Close the gear case of a robot's swinging wheel arm. Each robot has a left and a right arm, mirror images, so the need is 120,000 a year.

Datum: the motor's axis, which is also the arm's pivot, with z = 0 at the case's rim. The case is a slot shape, 59.7 mm between end centres and 18.5 mm in radius. Screw bosses stand at (34.5, ±13.5), for 2.9 mm thread-forming screws. Steel pins of 2 mm at x = 13.8, 27.6 and 41.4 end 0.6 mm above the rim and need support. Their gears end 10.2, 6.2 and 0.8 mm below it. The wheel shaft's 10 mm stub at x = 59.7 ends 2 mm above the rim and runs here, with up to 50 N at 80 rpm.

The arm pivots in an 8.4 mm bearing in a wall that starts 5.4 mm above the rim. Hair and grit must stay out.

One piece should fit both hands, so everything lies on the long axis or in pairs about it. I mould it in PC-ABS, which is tougher than ABS around pins and pivot.

The plate is 2 mm thick. Under it, three bosses reach down to 0.2 mm above their gears, so they steady the pins and also keep the gears from climbing. The pin holes are blind, which shuts the pins in and the dirt out.

At the wheel end a 10.3 mm hole is the shaft's plain journal. With 50 N on 10 x 2 mm it bears 2.5 MPa. At 80 rpm the shaft slides at 0.04 m/s, which makes 0.1 MPa m/s, several times what a polycarbonate blend stands dry. So the journal must be greased at assembly, with a grease that doesn't crack polycarbonate. Open right through the plate, the hole would leave a ring 0.15 mm wide by which hair and fine grit reach the gears. So a cap 13 mm across closes it on the outside, with its inner face 2.3 mm above the rim, 0.3 mm clear of the shaft, and its outer face at 3.5 mm, 1.9 mm short of the wall. At the motor end an 8 mm trunnion stands on an 11 mm root and reaches from 5 to 8 mm above the rim, into the wall's bearing. It is cored from inside to avoid a sink mark. Two plates make the part, without slides.

The part in CadQuery (millimetres):

```python
"""Arm cover."""

from math import radians, tan
import cadquery as cq

THIN = 2
DRAFT, RIB_DRAFT = 1, 0.6
CLEAR = 3.3
PLAY = 0.2
MODULE = 0.6
PINION, STEP_WHEEL, OUTPUT_WHEEL = 13, 33, 48
GEAR_BASE, LAYER, FACE, LAST_FACE, GEAR_PIN = 0.8, 4, 3.2, 5.2, 2  # the last stage of each train is the widest
HUB_D = 10
STEP, LAST_STEP = MODULE * (PINION + STEP_WHEEL) / 2, MODULE * (PINION + OUTPUT_WHEEL) / 2
TYRE_W = 20
TRACK = 240
ARM_PINS, ARM_L, ARM_R = [STEP, 2 * STEP, 3 * STEP], 3 * STEP + LAST_STEP, 18.5
ARM_SCREWS = [(2.5 * STEP, 13.5), (2.5 * STEP, -13.5)]
ARM_X = TRACK / 2 + TYRE_W / 2 + 1 + THIN  # the floor of its gear case
TRUNNION_D = 8
HOOD = (108, 157, -79.5, 37.5)


def lean(height, draft=DRAFT):
    return height * tan(radians(draft))


def seat(d, x, floor, mouth, draft=RIB_DRAFT):
    """A hole that runs straight for up to 3 mm from its floor, and widens from there to lead the part in."""
    neck = max(mouth, floor - 3)
    hole = cq.Workplane("XY", origin=(x, 0, neck)).circle(d / 2).extrude(floor - neck)
    if neck - mouth > 0.01:
        flare = (
            cq.Workplane("XY", origin=(x, 0, mouth))
            .circle(d / 2 + lean(neck - mouth, draft))
            .extrude(neck - mouth, taper=draft)
        )
        hole = hole.union(flare)
    return hole


STEP_TOP, LAST_TOP = FACE + LAYER + 0.4, FACE + LAST_FACE + 0.6
ARM_DEPTH = GEAR_BASE + LAYER * len(ARM_PINS) + LAST_FACE + 0.6

# The gear case's lid, which shuts the pins in; z = 0 is the case's rim.
cover = (
    cq.Workplane("XY")
    .center(ARM_L / 2, 0)
    .slot2D(ARM_L + 2 * ARM_R, 2 * ARM_R)
    .extrude(THIN)
)
for k, x in enumerate(ARM_PINS):
    end = GEAR_BASE + k * LAYER + (LAST_TOP if x == ARM_PINS[-1] else STEP_TOP) + PLAY - ARM_DEPTH
    post = (
        cq.Workplane("XY", origin=(x, 0, 0))
        .workplane(invert=True)
        .circle(5 / 2)
        .extrude(-end, taper=DRAFT)
    )
    cover = cover.union(post).cut(seat(GEAR_PIN + 0.1, x, 0.9, end))
cover = cover.cut(cq.Workplane("XY").pushPoints(ARM_SCREWS).circle(CLEAR / 2).extrude(THIN))

# The hollow trunnion and its collar
collar = HOOD[1] - 0.4 - ARM_X - ARM_DEPTH
cover = (
    cover
    .union(cq.Workplane("XY", origin=(0, 0, THIN)).circle((TRUNNION_D + 3) / 2).extrude(collar - THIN, taper=DRAFT))
    .union(cq.Workplane("XY", origin=(0, 0, collar)).circle(TRUNNION_D / 2).extrude(3))
    .cut(cq.Workplane("XY").circle(4.4 / 2).extrude(collar + 1, taper=DRAFT))
)

# caps the shaft's end, against hair and grit
cover = (
    cover
    .union(cq.Workplane("XY", origin=(ARM_L, 0, THIN)).circle((HUB_D + 3) / 2).extrude(1.5, taper=DRAFT))
    .cut(cq.Workplane("XY", origin=(ARM_L, 0, 0)).circle((HUB_D + 0.3) / 2).extrude(THIN + 0.3))
)

result = cover
```
